We need 2,000 end caps a year for the motor end of a camera head's drive box. The cap also joins the box to a bracket, so the load of the other axis passes through it: 3.8 N m of bending, 3 N m of twist about its middle, and 6 N m in a knock.

Datum is the middle of the seam, heights outward. The box end is 55 mm square with a 50 x 49 mm opening, less a rib in each corner from ±21 outward, and has M3 threads 9 mm deep in these ribs at ±24, ±24. The bracket lies flat at height 9.5. Its 3/8"-16 screw comes in on the centre line and reaches 12.9 mm below that face. Two 3 mm dowels at X ±16 enter by 4 mm. Behind the seam, the motor's back is at height −4.5, and its plug begins 10 mm off centre. Dry outdoor use.

The bracket's screw goes 12.9 mm deep, but the cap is only 9.5 mm high. A central boss therefore runs 13 mm down from the outer face, 3.5 mm into the box, and stops 1 mm short of the motor. It is tapped right through, so the whole screw carries.

The floor is 3.5 mm thick because the bracket's load crosses it. The dowel holes are 5 mm deep, more than the floor, so each gets its own small boss. At 32 mm apart the dowels take a 6 N m knock as 6/0.032 = 188 N each, about 16 MPa on the 3 x 4 mm they bear on.

Bending of 3.8 N m over the 48 mm between the cap screws is 79 N on a pair. Four M3 screws in notched corners are enough. The part is die-cast in A380; only the threads and the dowel holes are machined, and it is powder coated.

The part in CadQuery (millimetres):

```python
"""Motor cap."""

from math import radians, tan
import cadquery as cq

THREE_EIGHTHS = (9.525, 1.5875, 8)  # 3/8"-16 UNC, tripod thread to ISO 1222
M3_CLEAR, LEAD_IN, DRILL_POINT = 3.4, 0.3, 140
BOX, EDGE_R = 55, 2.5
HALF = BOX / 2
WALL = 2.5
DECK = 3
CAST_R = 0.8
CORNER = 3.5
SOCKET_BOSS = 15
CAP_H, CAP_FLANGE, CAP_NOTCH, CAP_DRAFT, CAP_EDGE = 9.5, 2.5, 6.8, 1.5, 1
LUG_AT = 12
LUG_H = 1.5
LUG_PLAY = 0.25
MOUNT_BOSS_L = 13
MOTOR_CAP_FLOOR = CAP_H - 3.5
DOWEL_AT = 16
DOWEL_HOLE = 4.5
DOWEL_BORE = 3.05


def slope(angle):
    return tan(radians(angle))


def drilled(d, depth, chamfer_by, flat=False):
    """A blind hole that goes down from z = 0."""
    tip = 0 if flat else d / 2 / slope(DRILL_POINT / 2)
    return (
        cq.Workplane("XZ")
        .polyline([(0, 0), (d / 2 + chamfer_by, 0), (d / 2, -chamfer_by), (d / 2, -depth), (0, -depth - tip)])
        .close()
        .revolve(360, (0, 0, 0), (0, 1, 0))
    )


def notched(width, height, notch_w, notch_h, nose_r, root_r):
    """A rectangle with its four corners notched out."""
    x, y = width / 2, height / 2
    u, v = x - notch_w, y - notch_h
    return (
        cq.Sketch()
        .polygon([
            (x, -v), (x, v), (u, v), (u, y), (-u, y), (-u, v), (-x, v),
            (-x, -v), (-u, -v), (-u, -y), (u, -y), (u, -v), (x, -v),
        ])
        .vertices("not (>X or <X or >Y or <Y)")
        .fillet(nose_r)
        .reset()
        .vertices(">X or <X or >Y or <Y")
        .fillet(root_r)
        .reset()
    )


def cap_hollow(width, floor):
    outline = notched(width - 2 * WALL, BOX - 2 * DECK, CAP_NOTCH, CAP_NOTCH + WALL - DECK, 4.5, 1.5)
    return cq.Workplane("XY").placeSketch(outline).extrude(floor, taper=3).faces(">Z").edges().fillet(CAST_R)


def cap_lug(floor):
    """A lug that points along +X, with the housing's wall at x = 0."""
    lean, tip_lean = floor * slope(2.5), LUG_H * slope(10)
    root = (
        cq.Workplane("XY", origin=(-1.2, 0, floor))
        .rect(4.4, 2.8)
        .workplane(offset=-floor)
        .rect(4.4 - 2 * lean, 2.8 - 2 * lean)
        .loft()
    )
    tip = (
        cq.Workplane("XY", origin=(-LUG_PLAY - 1.4, 0, 0))
        .rect(2.8, 2)
        .workplane(offset=-LUG_H)
        .rect(2.8 - 2 * tip_lean, 2 - 2 * tip_lean)
        .loft()
    )
    return root.union(tip)


def cap_tray(width, floor):
    """A cap's shell: Z points out of the box from the seam."""
    outline = notched(width, BOX, CAP_NOTCH, CAP_NOTCH, CAP_NOTCH - CORNER, CAP_EDGE + 0.5)
    rim = cq.Sketch().rect(width, BOX).vertices().fillet(EDGE_R).reset()
    screw = cq.Solid.makeCone(M3_CLEAR / 2, M3_CLEAR / 2 + 0.1, CAP_FLANGE)
    screws = (
        cq.Workplane("XY")
        .rarray(width - 2 * CORNER, BOX - 2 * CORNER, 2, 2)
        .eachpoint(lambda loc: screw.moved(loc))
    )
    tray = (
        cq.Workplane("XY")
        .placeSketch(outline)
        .extrude(CAP_H, taper=CAP_DRAFT)
        .faces(">Z")
        .edges()
        .fillet(CAP_EDGE)
        .union(cq.Workplane("XY").placeSketch(rim).extrude(CAP_FLANGE, taper=CAP_DRAFT))
        .cut(cap_hollow(width, floor))
        .cut(screws)
    )
    # Eight lugs that enter the housing's mouth
    lug = cap_lug(floor).val()
    for s in (-1, 1):
        for t in (-1, 1):
            tray = tray.union(lug.moved(cq.Location((s * (width / 2 - WALL), t * LUG_AT, 0), (0, 0, 1), 90 - 90 * s)))
            tray = tray.union(lug.moved(cq.Location((t * LUG_AT, s * (HALF - DECK), 0), (0, 0, 1), 90 * s)))
    return tray


def boss(d, bottom, floor):
    """A drafted boss under a cap's floor."""
    foot = d / 2 + (floor - bottom) * slope(2)
    half = (
        cq.Sketch()
        .polygon([
            (0, bottom), (d / 2, bottom), (foot, floor), (foot + 1, floor),
            (foot + 1, floor + 0.5), (0, floor + 0.5), (0, bottom),
        ])
        .vertices(cq.selectors.NearestToPointSelector((foot, floor, 0)))
        .fillet(CAST_R)
        .reset()
    )
    return cq.Workplane("XZ").placeSketch(half).revolve(360, (0, 0, 0), (0, 1, 0))


part = cap_tray(BOX, MOTOR_CAP_FLOOR).union(boss(SOCKET_BOSS - 1, CAP_H - MOUNT_BOSS_L, MOTOR_CAP_FLOOR))
for x in (-DOWEL_AT, DOWEL_AT):
    part = part.union(boss(6, 2.5, MOTOR_CAP_FLOOR).translate((x, 0, 0)))

# the mounting thread and two dowel holes
part = part.cut(drilled(THREE_EIGHTHS[0], MOUNT_BOSS_L, LEAD_IN, flat=True).translate((0, 0, CAP_H)))
for x in (-DOWEL_AT, DOWEL_AT):
    part = part.cut(drilled(DOWEL_BORE, DOWEL_HOLE + 0.5, LEAD_IN).translate((x, 0, CAP_H)))

result = part
```
